A laser scanner spins in the middle of a floor robot's deck. Design the fixed roof that keeps hands and furniture off it. All heights are from the floor, radii from the scanner's axis.

The spinning head has a radius of 29 and its top at 96. It looks out all round between heights 83 and 90, and nothing may hang into that band. Four posts, 90 degrees apart and 2.3 wide at the top, carry the roof: their shoulders end at 90.3, between radius 30.8 and 34.1. From each shoulder a tongue goes on up to 97, with its outer face at radius 32.45 at the foot and 32.39 at the top. Posts and tongues are ABS, painted silver, and the roof should look like one piece with them. Stay below 105 high and inside radius 38. If the robot drives under a low shelf, the roof's edge takes up to 18 N from the side. Yearly need: 50,000.

The roof has to clear a spinning head, leave the view free and join four ABS posts. ABS again lets it be welded to the tongues, and it takes the same silver paint.

It is a plain round cup, injection moulded and parted at its rim. The rim rests on the shoulders at 90.3, just above the scanner's view. The outer radius is 34.5, so the wall covers the posts' heads. The underside of the top is at 97: it lands on the tongues and passes 1 mm over the head. For that, the posts' designer is asked to chamfer the tongues' top outer edges by 0.4 mm before the moulds are made. Left sharp, they meet the 0.3 mm fillet in the cup's inside corner first, which holds the rim 0.2 to 0.3 mm off the shoulders. The chamfer clears the fillet and leaves a flat 1.1 mm deep on each tongue for the top to land on.

The top is 2 mm thick and the wall 1.9 mm at the rim, nearly equal, so it cools evenly. Inside, the wall starts 0.15 mm clear of the tongues and closes on them toward the top, which centres the cup. A chamfer of 1.8 mm takes off the sharp top edge that a low shelf would meet. The total height is 99.

CAD program (CadQuery, mm):

```python
"""Turret cap."""

import cadquery as cq

TURRET_R = 34.5
TURRET_TOP = 99
CAP_Z = 90.3


def make_turret_cap():
    cap = (
        cq.Workplane("XZ")
        .polyline([
            (TURRET_R, CAP_Z),
            (TURRET_R - 0.1, TURRET_TOP - 1.8),
            (TURRET_R - 1.9, TURRET_TOP),
            (0, TURRET_TOP),
            (0, TURRET_TOP - 2),
            (TURRET_R - 2.1, TURRET_TOP - 2),
            (TURRET_R - 1.9, CAP_Z),
        ])
        .close()
        .revolve(360, (0, 0, 0), (0, 1, 0))
    )
    # the inside corner, around the underside of the top
    return cap.faces("|Z").faces("<Z[1]").edges().fillet(0.3)


result = make_turret_cap()
```
